The output hub of a valve actuator turns a quarter turn at 1°/s between two steel plates. Each plate needs a bearing for it.

1. Hub: steel, 34 mm in diameter, with a 37.5 mm shoulder that runs 1.2 to 1.7 mm from the plate's inner face.
2. Plate: 2 mm thick, with a 37 mm hole. A notch 4 mm wide reaches 20.2 mm from the axis.
3. Room: on the inner face, fixed nuts begin 21.2 mm from the axis. On the outer face, a turning arm passes 1.7 mm away.
4. Radial load: up to 1,500 N, for a moment, when the output stalls against a stop on one side.
5. The bearing must not turn in the plate, and must stay in it while the frame is turned over and closed. Nothing may be glued.
6. Greased once, for life, at -20 to +50 °C.
7. 40,000 a year.

At 1°/s, wear and heat are small, and pressure decides. The bore has 3.7 mm of plain length, but the plate backs only 2 mm of it, so 1,500 / (34 x 2) = 22 MPa. Acetal yields at some 60 MPa, and carries this for the moment of a stall. Moulding also gives the key and the snaps at no further step.

The flange is 1.2 mm thick and takes the hub's shoulder. At 41 mm across it stays 0.7 mm from the nuts. The bush ends 1.2 mm beyond the plate, which leaves the arm 0.5 mm.

Three barbs stand 0.35 mm past the edge of the hole and snap behind the plate. The flange is open above each one, so the mould's upper half can reach down and form it without a slide. A key 3.75 mm wide sits in the plate's notch and stops rotation. The 34.25 mm bore leaves room for the plastic to shrink toward the hub in the cold, by 0.13 mm at -20 °C. When warm it grows outward, into its 0.25 mm of play in the plate's hole.

CAD program (FreeCAD, mm):

```python
"""Bush. Keyed in its plate, and snapped in before the frame is closed."""

import math

import FreeCAD as App
import Part
from FreeCAD import Vector

DRAFT = 1
MOULDED_PLAY = 0.25
SHEET = 2
HUB_D = 34
BUSH_D, BUSH_FLANGE_D, BUSH_FLANGE_T, BUSH_LENGTH = 37, 41, 1.2, 3.2
BUSH_KEY_WIDTH, BUSH_KEY_R = 4, 20.2  # notch in each plate
BARB_WIDTH, BARB_CATCH, BARB_Z = 5, 0.35, -SHEET - 0.1  # three barbs snap each bush into its plate

UP = Vector(0, 0, 1)


def rounded_rectangle(x0, x1, width, radius, z, inset=0):
    """A rounded outline centred on the x axis; inset moves its sides in."""
    x_low, x_high, y = x0 + radius, x1 - radius, width / 2 - radius
    centres = [(x_high, y), (x_low, y), (x_low, -y), (x_high, -y)]
    arcs = [Part.makeCircle(radius - inset, Vector(cx, cy, z), UP, 90 * i, 90 * (i + 1)) for i, (cx, cy) in enumerate(centres)]
    edges = []
    for i, arc in enumerate(arcs):
        following = arcs[(i + 1) % 4]
        edges += [arc, Part.makeLine(arc.Vertexes[-1].Point, following.Vertexes[0].Point)]
    return Part.Wire(edges)


def drafted(x0, x1, width, radius, height, angle=DRAFT):
    """Extrudes a rounded rectangle from z = 0; its sides lean in by angle as they leave it."""
    inset = abs(height) * math.tan(math.radians(angle))
    start = rounded_rectangle(x0, x1, width, radius, 0)
    end = rounded_rectangle(x0, x1, width, radius, height, inset)
    return Part.makeLoft([start, end], True, True)


def turned(*profile):
    """Revolves an outline of (radius, z) about the z axis."""
    points = [Vector(r, 0, z) for r, z in profile]
    return Part.Face(Part.makePolygon(points + points[:1])).revolve(Vector(0, 0, 0), UP, 360)


def barb_places(grow=0):
    """Three strips that run out from the bush's wall."""
    length, width = BUSH_FLANGE_D - HUB_D, BARB_WIDTH + 2 * grow
    corner = Vector((BUSH_D - length) / 2, -width / 2, -BUSH_LENGTH - 1)
    strip = Part.makeBox(length, width, BUSH_LENGTH + BUSH_FLANGE_T + 2, corner)
    return Part.makeCompound([strip.rotated(Vector(0, 0, 0), UP, angle) for angle in (0, 120, 240)])


bore, r = (HUB_D + MOULDED_PLAY) / 2, (BUSH_D - MOULDED_PLAY) / 2
barb, catch = BUSH_D / 2 + BARB_CATCH, BARB_Z

barbs = turned((r - 0.4, catch), (barb, catch), (barb, catch - 0.15), (r - 0.3, -BUSH_LENGTH), (r - 0.4, -BUSH_LENGTH))
barbs = barbs.rotated(Vector(0, 0, 0), UP, 180)  # keeps the ring's seam clear of the barbs
barbs = barbs.common(barb_places())

sleeve = turned((bore + 0.4, BUSH_FLANGE_T), (r, BUSH_FLANGE_T), (r, -SHEET), (r - 0.3, -BUSH_LENGTH), (bore + 0.3, -BUSH_LENGTH), (bore, 0.3 - BUSH_LENGTH), (bore, BUSH_FLANGE_T - 0.4))
flange = turned((r, BUSH_FLANGE_T), (BUSH_FLANGE_D / 2 - 0.02, BUSH_FLANGE_T), (BUSH_FLANGE_D / 2, 0), (r, 0))
flange = flange.cut(barb_places(0.2))  # the flange is open above each barb

key_x = 0.15 - BUSH_KEY_R
key = drafted(key_x, key_x + 2.5, BUSH_KEY_WIDTH - 0.25, 0.9, 0.1 - SHEET)

result = sleeve.multiFuse([flange, barbs, key]).removeSplitter()
Part.show(result)
```
